Closes the left end of a robot's welded front axle box and carries the wheel drive there. Datum: the wheel axis, and the vehicle's centreline.

- Box: aluminium plates ending 205 mm from the centreline. Outer faces lie 122 mm ahead of the wheel axis, 110 behind, 103 above and 79 below.
- Wheel drive: seats 240 mm out, with a 133.7 mm spigot 8 mm long and six M8 screws on a 156 mm circle, one straight behind the axis. They reach 17 mm in. Its 120 mm motor passes inward, and its lead leaves rearward 211 mm out.
- The axle swings about the centreline at wheel-axis height. At 15 degrees a 40 mm rubber buffer, 145 mm behind the axis and 207 mm out, must meet a face 25 mm below the axis.
- Loads: 3.4 kN at the wheel, 125 mm outside the seat; 6 kN on the buffer.
- Outdoors; 10 a year.

This piece needs a true seat for the wheel drive, a weldable edge and a stop for the buffer. One block of 6061-T6, milled to 35 mm thick, gives all three. A thin plate would need a welded-on boss and stop.

The 134 mm bore passes the motor and locates the spigot, with 0.3 mm of play because the box is a weldment. A channel 14 mm deep and 60 mm high runs back from the bore for the motor lead. It leaves 21 mm of metal under the rear M8 screw, which needs 17.

A horn, 25 mm high and the full 35 mm wide, reaches 55 mm behind the box to meet the buffer. At 6 kN and 35 mm it bends with 210 N m; over 3,650 mm³ that is 58 MPa. Radii of 11 mm ease its root.

The outline otherwise follows the box, so all seams run along straight edges.

CAD program (CadQuery, mm):

```python
"""Left axle end.

x runs left from the vehicle's centreline, y rearward and z up from the ground. The wheel axis lies at y = -460, z = 215.
"""

import cadquery as cq

PITCH = {8: 1.25}  # ISO 261
LEAD_IN = 0.5
TYRE_D = 430
AXLE_Z = TYRE_D / 2
WHEEL_PITCH = 460
HUB_X = 240
HUB_SPIGOT = 134
WALL = 10
NOSE_Y = -345
PIVOT_GAP = 5
AXLE_FRONT, AXLE_BACK, AXLE_BOTTOM, AXLE_TOP, AXLE_HALF = -582, NOSE_Y - PIVOT_GAP, 136, 318, 205
HORN_TOP, HORN_Y = 190, -315

thickness = HUB_X - AXLE_HALF
hub = cq.Workplane("YZ", origin=(HUB_X, -WHEEL_PITCH, AXLE_Z))

horn = cq.Workplane(origin=(AXLE_HALF, AXLE_BACK, HORN_TOP - 25)).box(
    thickness, HORN_Y + 20 - AXLE_BACK, 25, centered=False
)
horn_roots = cq.selectors.BoxSelector(
    (AXLE_HALF, AXLE_BACK - 1, HORN_TOP - 26), (HUB_X, AXLE_BACK + 1, HORN_TOP + 1)
)
part = (
    cq.Workplane(origin=(AXLE_HALF, AXLE_FRONT, AXLE_BOTTOM))
    .box(thickness, AXLE_BACK - AXLE_FRONT, AXLE_TOP - AXLE_BOTTOM, centered=False)
    .edges("|X")
    .fillet(5)
    .union(horn)
    .edges("|X")
    .edges(horn_roots)
    .fillet(11)
)

pocket = (
    cq.Workplane(origin=(AXLE_HALF, -WHEEL_PITCH, AXLE_Z - 30))
    .box(14, AXLE_BACK - WALL + WHEEL_PITCH, 60, centered=False)
    .edges("|X")
    .fillet(12)
)

# A seat with a lead-in.
part = (
    part.copyWorkplane(hub)
    .hole(HUB_SPIGOT)
    .faces(">X")
    .edges(cq.selectors.RadiusNthSelector(-1))
    .chamfer(LEAD_IN)
    .cut(pocket)
)

# Tapped holes, with the core drill's run-out under them.
size, depth = 8, 21
part = (
    part.copyWorkplane(hub)
    .polarArray(156 / 2, 0, 360, 6)
    .hole(size, depth)
    .copyWorkplane(hub)
    .polarArray(156 / 2, 0, 360, 6)
    .hole(round(size - PITCH[size] + 0.01, 1), depth + 2 * PITCH[size])
)

result = part
```
